In the hip drive of a walking brace, the thin steel cup of a strain wave gear is screwed to the end of a hub, and this part lies between the two and holds the inner ring of the hub's roller bearing in place. About the hub's axis, the hub end has a 15.98 mm spigot, six M4 threads at 30°, 90° and so on, and three 4 mm pins at 0°, 120° and 240°, all on a 23 mm circle; the cup's boss is 32 mm across, and the bearing's shim spans 30 to 37 mm and stands 0.02 mm proud of the hub's end. The pins carry 40 N m from cup to hub straight through this part, a fixed ring of 48 mm bore surrounds it, grease is present, and 40 are needed a year.

The cup's boss overlaps the shim by only 1 mm all round. A flat washer of 37 mm outside diameter spreads the screws' pull over the shim's full width, so the 0.02 mm that stands proud becomes the bearing's nip.

It should be thin, because the pins bridge it: at 40 N m each carries 40 / (3 × 0.0115) = 1.16 kN across the gap. Sheet of 304 stainless, 1.52 mm thick, keeps that gap short and does not rust.

The washer takes no torque itself, so every hole clears what passes through it: 16.3 mm for the spigot, 4.5 mm for the screws and 4.3 mm for the pins. That leaves about 1.5 mm between neighbouring holes and 1.1 mm to the bore, enough for a part that is only squeezed. The laser cuts the whole shape in one pass, and tumbling takes off burrs that would hold the faces apart.

The model, in build123d:

```python
"""Inner clamp. Lies under the flexspline, and holds the main bearing's inner ring on the hub."""

import math
from build123d import *

CLEARANCE = {2: 2.4, 2.5: 2.9, 3: 3.4, 4: 4.5, 5: 5.5, 6: 6.6, 10: 10.5}
INNER_ABUTMENT = 37
INNER_CLAMP_THICK = 1.52
HUB_DOWELS = 3
HUB_DOWEL_D = 4
FLEX_BORE = 16
FLEX_PCD = 23
FLEX_SCREWS = 6


def polar(radius, degrees):
    return radius * math.cos(math.radians(degrees)), radius * math.sin(math.radians(degrees))


def circle_of(pcd, count, start=0):
    return [polar(pcd / 2, start + 360 * k / count) for k in range(count)]


FLEX_HOLES = circle_of(FLEX_PCD, FLEX_SCREWS, 30)
FLEX_DOWELS = circle_of(FLEX_PCD, HUB_DOWELS)


def inner_clamp_flat():
    with BuildSketch() as blank:
        Circle(INNER_ABUTMENT / 2)
        for points, d in (([(0, 0)], FLEX_BORE + 0.3), (FLEX_HOLES, CLEARANCE[4]), (FLEX_DOWELS, HUB_DOWEL_D + 0.3)):
            with Locations(points):
                Circle(d / 2, mode=Mode.SUBTRACT)
    return blank.sketch, INNER_CLAMP_THICK, []


with BuildPart() as clamp:
    extrude(inner_clamp_flat()[0], INNER_CLAMP_THICK)

result = clamp.part
```
